- Upright frame of a wafer robot. It guides the lift carriage and carries the top plate, 503 mm above the base.
- Datum: x from the middle, y backward from the rail seats, z from the base plate.
- Two parallel rails, 15 mm wide, at x ±48, z 18 to 498, M4 every 60 mm.
- Ball screw at x 0, y -7. Its bearing blocks bolt on at y 18: M5, x ±22.5, z 42.5 and 460.7.
- Base: 5 mm dowels at x ±30, y 23. Base and top plate: M5 at x ±48, y 22 and x ±55, y 42.
- A belt leaves the screw's pulley to the left at z 5 to 15. It is changed with the screw in place.
- Vacuum units and wiring stand behind, fed from the sides.
- Right side, all M3: two lift limit switches at y 11, z 83.5 and 102.5, and z 393.5 and 412.5; cable holders at y 20, z 76 and 223, at y 15.1, z 352.5, and at y 3, z 431.5. Left side: a cable tie, M3 at y 35.5, z 127.
- Loads: 1,610 N screw thrust; 186 N carriage, 103 mm ahead of the seats, plus the payload's 10.5 N m.
- 200 a year.

One section can run the full 503 mm, so I have it extruded in 6061-T6 and sawn to length. Milling is left for the seats, ends and openings.

The section is a 10 mm web, 120 mm wide. In front, a 24 mm wide pad carries each rail 18 mm ahead of the web, which leaves room for the screw and its blocks between the rails. Behind, a 10 mm rib along each edge stiffens the web against the carriage's overhang, 186 N x 0.103 m + 10.5 N m = 30 N m.

Each pad has a 2 mm shoulder along the rail's outer side. Both pads and shoulders are milled in one set-up, so the rails lie parallel.

The left pad is cut back below its rail, where the belt passes. A relief 44 mm wide and 6 mm deep leaves 4 mm of web, and lets a new belt be turned upright behind the pulley. Slots 11 mm wide through the ribs let cables and hose reach the units behind.

CAD program (CadQuery, mm):

```python
"""Backbone. Here the rail seats lie at y 58, and z counts from the base plate's underside, 8 mm below the part's foot."""

import math
import cadquery as cq

PITCH = {2.5: 0.45, 3: 0.5, 4: 0.7, 5: 0.8, 6: 1.0, 8: 1.25}
PIN_GRIP = 0.02
BASE_T = 8
HOUSE_TOP = 511
FRAME_H = HOUSE_TOP - BASE_T
WEB_W, WEB_Y, WEB_T, PAD_W, PAD_Y, RIB_T, RIB_Y = 120, 76, 10, 24, 58, 10, 106
WEB_BACK = WEB_Y + WEB_T
GATES, GATE_W = ((34, 86), (94, 110), (404, 456)), 11  # cable gates in the ribs, from and to
RAIL_X, RAIL_W, RAIL_L, RAIL_Z, RAIL_PITCH = 48, 15, 480, 26, 60  # ISO 12090 size 15
RAIL_HOLES = [RAIL_PITCH / 2 + RAIL_PITCH * k for k in range(RAIL_L // RAIL_PITCH)]
BACKBONE_HOLES = [(s * x, y) for s in (-1, 1) for x, y in ((RAIL_X, 80), (WEB_W / 2 - RIB_T / 2, 100))]
BACKBONE_DOWELS = [(s * 30, WEB_Y + WEB_T / 2) for s in (-1, 1)]
DOWEL_D = 5
DOWEL_L = 12
DOWEL_OUT = 4
BRACKET_Z = 41
THREAD_Z0 = 60
THREAD_Z1 = 462
BRACKET_BOLT_X = 22.5
STEADY_H = 14
RELIEF_W, RELIEF_T, RELIEF_Z, RELIEF_R = 44, 6, 32, 8.5  # room in the web for the lift belt to stand up behind its pulley
FLOAT = 0.3  # the upper bearing floats this much each way
STEADY_Z = THREAD_Z1 - FLOAT
SWITCH_ZS, SWITCH_Y, SWITCH_PITCH = (101, 411), 69, 19  # they trip 1 past the stroke and 1 before the buffers
BOARD_AT = (-17, 250)
BOARD_PITCH = (53, 76)
VACUUM_X, VACUUM_T = 30, 15
GATE_Y = WEB_BACK + VACUUM_T / 2
VACUUM_UNITS = {"Vacuum valve": (150, 60), "Vacuum filter": (240, 50), "Pressure switch": (320, 40)}  # middle, length
UNIT_HOLES = ((-6, -10), (6, 10))
FILTER_EARS = ((-11, 0), (11, 0))
POWER_D = 5.7
ENCODER_D = 4.4
TRUNK_D = 4.5
HOSE_D = 4
COMB_W = 8
COMB_WEB = 1.5
WAY_W = {"power": POWER_D, "encoder": ENCODER_D, "trunk": TRUNK_D, "hose": HOSE_D, "screw": 5}
COMBS = {"Band comb": ("reach encoder", "rotation encoder", "reach power", "rotation power", "screw"),
         "Head comb": ("trunk", "hose", "reach encoder", "rotation encoder", "screw", "reach power", "rotation power"),
         "Deck comb": ("screw", "hose", "rotation encoder", "rotation power"),
         "Twin comb": ("lift encoder", "screw", "lift power")}  # what lies side by side in each
RISER_Y = 78
RISER_ZS = (84, 231)
HEAD_COMB_AT = (3, 341)
ARCH_COMB_ANGLE = 35
WEB_TIES = {"loom low": (30, 50, 90), "loom high": (-18, 150, 0), "brake": (-41, 135, 0), "fan": (-33, 155, 0),
            "trunk low": (-13, 350, 0), "trunk high": (35, 447, 90), "hose high": (30, 390, 0)}  # behind the backbone, with their turn
RIB_TIE_Z = 135
WEB_CLIPS = {"lower switch": (8.5, 135, 0), "upper switch high": (10, 404, 90), "upper switch low": (-36, 350, 180)}  # their screws and turns
GATE_CLIP_AT = (61, 439.5)
UP, DOWN, LEFT, RIGHT, FRONT, BACK = (0, 0, 1), (0, 0, -1), (-1, 0, 0), (1, 0, 0), (0, -1, 0), (0, 1, 0)


def polar(r, angle):
    return r * math.cos(math.radians(angle)), r * math.sin(math.radians(angle))


def corners(w, h, at=(0, 0)):
    return [(at[0] + u * w / 2, at[1] + v * h / 2) for u in (-1, 1) for v in (-1, 1)]


def level(points, z):
    """Places in plan, at a height."""
    return [(x, y, z) for x, y in points]


def wall(points, y):
    """Places given by x and height, on an upright face."""
    return [(x, y, z) for x, z in points]


def drill(body, points, way, d, depth):
    bit = cq.Solid.makeCylinder(d / 2, depth, cq.Vector(0, 0, 0), cq.Vector(*way))
    return body.cut(cq.Workplane("XY").pushPoints(points).eachpoint(lambda loc: bit.moved(loc)))


def tap(body, points, way, m, depth):
    """A blind thread; the core drill goes three pitches further."""
    body = drill(body, points, way, m, depth)
    return drill(body, points, way, m - PITCH[m], depth + 3 * PITCH[m])


def comb_ways(comb):
    """Each line's place from the comb's screw, and its diameter."""
    widths = [WAY_W[name.split()[-1]] for name in COMBS[comb]]
    middles = {name: sum(widths[:k]) + k * COMB_WEB + widths[k] / 2 for k, name in enumerate(COMBS[comb])}
    return {name: (x - middles["screw"], d) for (name, x), d in zip(middles.items(), widths)}


WEB_WIRING_HOLES = [(x, z) for x, z, _ in (*WEB_TIES.values(), *WEB_CLIPS.values())]
ARCH_Y, ARCH_Z = (RISER_Y + HEAD_COMB_AT[0] + sum(x for x, _ in comb_ways("Head comb").values() if x > 0)) / 2, HEAD_COMB_AT[1] + COMB_W / 2
ARCH_COMB_AT = [a + b for a, b in zip((ARCH_Y, ARCH_Z), polar(RISER_Y - ARCH_Y, ARCH_COMB_ANGLE))]
RISER_HOLES = [(WEB_W / 2, RISER_Y, z) for z in RISER_ZS] + [(WEB_W / 2, *ARCH_COMB_AT)]
GATE_CLIP_HOLE = (WEB_W / 2, *GATE_CLIP_AT)
RIB_TIE_HOLE = (-WEB_W / 2, GATE_Y, RIB_TIE_Z)


def make_backbone():
    """Extruded upright with two rail pads in front and two ribs behind"""
    half = WEB_W / 2
    side = [(half - PAD_W, WEB_Y), (half - PAD_W, PAD_Y), (RAIL_X + RAIL_W / 2, PAD_Y), (RAIL_X + RAIL_W / 2, PAD_Y - 2), (half, PAD_Y - 2),
            (half, RIB_Y), (half - RIB_T, RIB_Y), (half - RIB_T, WEB_BACK)]
    bone = (
        cq.Workplane("XY", origin=(0, 0, BASE_T))
        .polyline(side + [(-x, y) for x, y in reversed(side)])
        .close()
        .extrude(FRAME_H)
        .edges("|Z")
        .filter(lambda e: round(e.Center().y) in (WEB_Y, WEB_BACK))
        .fillet(2)
    )
    for z0, z1 in GATES:
        bone = bone.cut(
            cq.Workplane("YZ")
            .center(GATE_Y, (z0 + z1) / 2)
            .slot2D(z1 - z0, GATE_W, 90)
            .extrude(half, both=True)
        )
    # the lift belt passes under this pad
    bone = bone.cut(
        cq.Workplane("XY", origin=(-half, PAD_Y - 2, BASE_T))
        .box(half, WEB_Y - 2.5 - (PAD_Y - 2), RAIL_Z - BASE_T, centered=False)
    )
    bone = bone.cut(
        cq.Workplane("XZ", origin=(0, WEB_Y, BASE_T))
        .rect(RELIEF_W, 2 * (RELIEF_Z - BASE_T))
        .extrude(-RELIEF_T)
        .edges("|Y")
        .fillet(RELIEF_R)
    )
    bone = tap(bone, level(BACKBONE_HOLES, BASE_T), UP, 5, 14.5)
    bone = tap(bone, level(BACKBONE_HOLES, HOUSE_TOP), DOWN, 5, 12.5)
    bone = drill(bone, level(BACKBONE_DOWELS, BASE_T), UP, DOWEL_D - PIN_GRIP, DOWEL_L - DOWEL_OUT)
    bone = tap(bone, [(s * RAIL_X, PAD_Y, RAIL_Z + z) for s in (-1, 1) for z in RAIL_HOLES], BACK, 4, 11.5)
    bone = drill(bone, wall(BRACKET_BOLTS, WEB_Y), BACK, 5, WEB_T)
    bone = tap(bone, wall(corners(*BOARD_PITCH, BOARD_AT) + VACUUM_HOLES + FILTER_HOLES + WEB_WIRING_HOLES, WEB_BACK), FRONT, 3, 7)
    bone = tap(bone, [(half, SWITCH_Y, z) for z in SWITCH_HOLES] + [GATE_CLIP_HOLE], LEFT, 3, 7)
    bone = tap(bone, RISER_HOLES, LEFT, 3, 8.5)
    bone = tap(bone, [RIB_TIE_HOLE], RIGHT, 3, 7)
    return bone


BRACKET_BOLTS = [(s * BRACKET_BOLT_X, z) for z in ((BRACKET_Z + THREAD_Z0) / 2, STEADY_Z + STEADY_H / 2) for s in (-1, 1)]
VACUUM_HOLES = [(VACUUM_X + x, VACUUM_UNITS[name][0] + z) for name in ("Vacuum valve", "Pressure switch") for x, z in UNIT_HOLES]
FILTER_HOLES = [(VACUUM_X + x, VACUUM_UNITS["Vacuum filter"][0] + z) for x, z in FILTER_EARS]
SWITCH_HOLES = [z + s * SWITCH_PITCH / 2 for z in SWITCH_ZS for s in (-1, 1)]

result = make_backbone()
```
